One shaft carries everything that turns in a 5,000 rpm servo motor. The mounting face is zero, rearward positive.

| Neighbour | Interface |
|---|---|
| Customer's pulley | 11 h6 from −30 to −3; key 4 x 4 x 18, 2.5 deep; M4 thread 8 deep |
| Optional seal | 14 mm land, ending ahead of the bearing |
| Front bearing | 15 bore, 3 to 12, held both ways; 1 mm snap ring in front |
| Rotor stack and two end plates | 14 bore, 18.48 to 44.52 |
| Rear bearing | 8 bore, 47.5 to 54.5 |
| Encoder hub | 6 bore, seat at 60, M3 screw reaching 4.6 into the end |

The pulley pulls with 245 N at −15 and pushes with 98 N either way. Peak torque is 1.78 N m. The front bearing goes on from the front, the rest from the rear. Quantity: 50,000 a year.

I turn the shaft from C45 bar, then grind the fitting diameters. An 18 mm collar from 12 to 18.48 mm is the largest step. Diameters fall away from it in both directions, so every part slides to its place from its own end.

The highest bending stress is where the 11 mm end meets the seal land: 245 N x 12 mm gives 22 MPa. Peak torque adds 7 MPa of shear. A 0.5 mm fillet eases that corner.

The rotor seat is turned to 14.02 mm and knurled, so its crests bite into the stack. Bearing seats are 0.003 mm over nominal, a light press. The snap ring's groove is 1.1 mm wide and 14.3 mm at its root. Shallow reliefs at the shoulders let parts seat squarely.

The keyway's floor leaves 1 mm of steel over the M4 thread and 0.5 mm at its countersunk mouth, the thinnest place. The encoder stub ends at 67 mm, with an M3 thread 6.5 mm deep.

CAD program (CadQuery, mm):

```python
"""Shaft."""

from math import radians, tan
import cadquery as cq

M3 = 3
M3_CORE = 2.5
STOCK = 0.5  # length of the taper up to the front bearing's seat, and of the rear seat past its bearing
CHAMFER = 0.4
PILOT_H = 3
FRONT_BEARING, FRONT_BEARING_AT = (15, 32, 9), 3  # 6002, located
REAR_BEARING, REAR_BEARING_AT = (8, 22, 7), 47.5  # 608, floating
RETAINER_AT = FRONT_BEARING_AT + FRONT_BEARING[2]
SNAP_GROOVE_D = 14.3
SNAP_GROOVE_W = 1.1
SHEETS = 46
SHEET_T = 0.5
STACK_AT, STACK_L = 20, SHEETS * SHEET_T
STACK_END = STACK_AT + STACK_L
SHAFT_D, SHAFT_L, SHAFT_FILLET, SHAFT_CHAMFER = 11, 30, 0.5, 0.5
SEAL_LAND_D, SEAT_AT = 14, 1
KEY_W = 4
KEY_L = 18
KEYWAY_DEPTH = 2.5
KEY_PRESS = 0.02
END_THREAD, END_CORE, END_TAP, END_DRILL, END_MOUTH = 4, 3.3, 8, 10.5, 5
COLLAR_D, CORE_SEAT_D, SHOULDER_D, NECK_D, STUB_D, STUB_AT, SHAFT_END = 18, 14, 10.5, 7.8, 6, 60, 67
BEARING_PRESS = 0.003  # the middle of the seats' limits, just under k5
KNURL_PRESS = 0.02  # of the core seat as turned; the knurl's crests rise above it and bite into the pack
RELIEF_W, COLLAR_RELIEF_W, RELIEF_DEPTH = 1.1, 0.6, 0.2
STUB_TAP, STUB_DRILL, STUB_MOUTH = 6.5, 8.5, 3.8  # M3, for the encoder hub
PLATE_T = 1.52
COLLAR_END = STACK_AT - PLATE_T


def half_section(points):
    """A turned outline of (radius, z) points."""
    return cq.Workplane("XZ").polyline(points).close()


def blind_hole(d, depth, thread, thread_depth, mouth):
    """Going down from z = 0, with the drill's 118 degree point."""
    mouth_depth = (mouth - thread) / 2 / tan(radians(30))
    return half_section([(0, 0), (mouth / 2, 0), (thread / 2, -mouth_depth), (thread / 2, -thread_depth),
                         (d / 2, -thread_depth), (d / 2, -depth), (0, -depth - 0.3 * d)]).revolve(360, (0, 0), (0, 1))


def ring(outside, bore, height):
    return cq.Workplane("XY").circle(outside / 2).circle(bore / 2).extrude(height)


FRONT_SEAT_R, REAR_SEAT_R = (FRONT_BEARING[0] + BEARING_PRESS) / 2, (REAR_BEARING[0] + BEARING_PRESS) / 2
STUB_R, KNURL_R = (STUB_D - 0.02) / 2, (CORE_SEAT_D + KNURL_PRESS) / 2
KNURL_END, NECK_AT = STACK_END + PLATE_T + 1, REAR_BEARING_AT + REAR_BEARING[2] + STOCK
SHAFT_FRONT = [(SHAFT_D / 2 - SHAFT_CHAMFER, -SHAFT_L), (SHAFT_D / 2, SHAFT_CHAMFER - SHAFT_L), (SHAFT_D / 2, -PILOT_H),
               (SEAL_LAND_D / 2 - CHAMFER, -PILOT_H), (SEAL_LAND_D / 2, CHAMFER - PILOT_H), (SEAL_LAND_D / 2, SEAT_AT - STOCK),
               (FRONT_SEAT_R, SEAT_AT), (FRONT_SEAT_R, RETAINER_AT), (COLLAR_D / 2, RETAINER_AT)]
SHAFT_REAR = [(STUB_R - CHAMFER, SHAFT_END), (STUB_R, SHAFT_END - CHAMFER), (STUB_R, STUB_AT), (NECK_D / 2, STUB_AT), (NECK_D / 2, NECK_AT),
              (REAR_SEAT_R, NECK_AT - CHAMFER), (REAR_SEAT_R, REAR_BEARING_AT), (SHOULDER_D / 2, REAR_BEARING_AT), (SHOULDER_D / 2, KNURL_END),
              (KNURL_R - CHAMFER, KNURL_END), (KNURL_R, KNURL_END - 2 * CHAMFER), (KNURL_R, COLLAR_END), (COLLAR_D / 2, COLLAR_END)]
SHAFT_GROOVES = [(SNAP_GROOVE_D, FRONT_BEARING_AT - SNAP_GROOVE_W, SNAP_GROOVE_W), (FRONT_BEARING[0] - 2 * RELIEF_DEPTH, RETAINER_AT - RELIEF_W, RELIEF_W),
                 (CORE_SEAT_D - 2 * RELIEF_DEPTH, COLLAR_END, COLLAR_RELIEF_W), (REAR_BEARING[0] - 2 * RELIEF_DEPTH, REAR_BEARING_AT, RELIEF_W),
                 (STUB_D - 2 * RELIEF_DEPTH, STUB_AT, RELIEF_W)]


def key_outline(width):
    """Round at its inner end, square at the shaft's end."""
    return (
        cq.Workplane("YZ")
        .workplane(offset=SHAFT_D / 2 - KEYWAY_DEPTH)
        .center(0, -SHAFT_L)
        .slot2D(2 * (KEY_L + SHAFT_CHAMFER), width, 90)
    )


corner = SHAFT_D / 2 + 0.1
shaft = (
    half_section([(0, -SHAFT_L), *SHAFT_FRONT, *SHAFT_REAR[::-1], (0, SHAFT_END)])
    .revolve(360, (0, 0), (0, 1))
    .edges(cq.selectors.BoxSelector((-corner, -corner, -PILOT_H - 0.1), (corner, corner, -PILOT_H + 0.1), boundingbox=True))
    .fillet(SHAFT_FILLET)
)
for root, at, width in SHAFT_GROOVES:
    shaft = shaft.cut(ring(COLLAR_D, root, width).translate((0, 0, at)))

end_hole = blind_hole(END_CORE, END_DRILL, END_THREAD, END_TAP, END_MOUTH).rotate((0, 0, 0), (1, 0, 0), 180)
stub_hole = blind_hole(M3_CORE, STUB_DRILL, M3, STUB_TAP, STUB_MOUTH)
shaft = (
    shaft.cut(end_hole.translate((0, 0, -SHAFT_L)))
    .cut(stub_hole.translate((0, 0, SHAFT_END)))
    .cut(key_outline(KEY_W - KEY_PRESS).extrude(KEY_W))  # P9
)

result = shaft
```
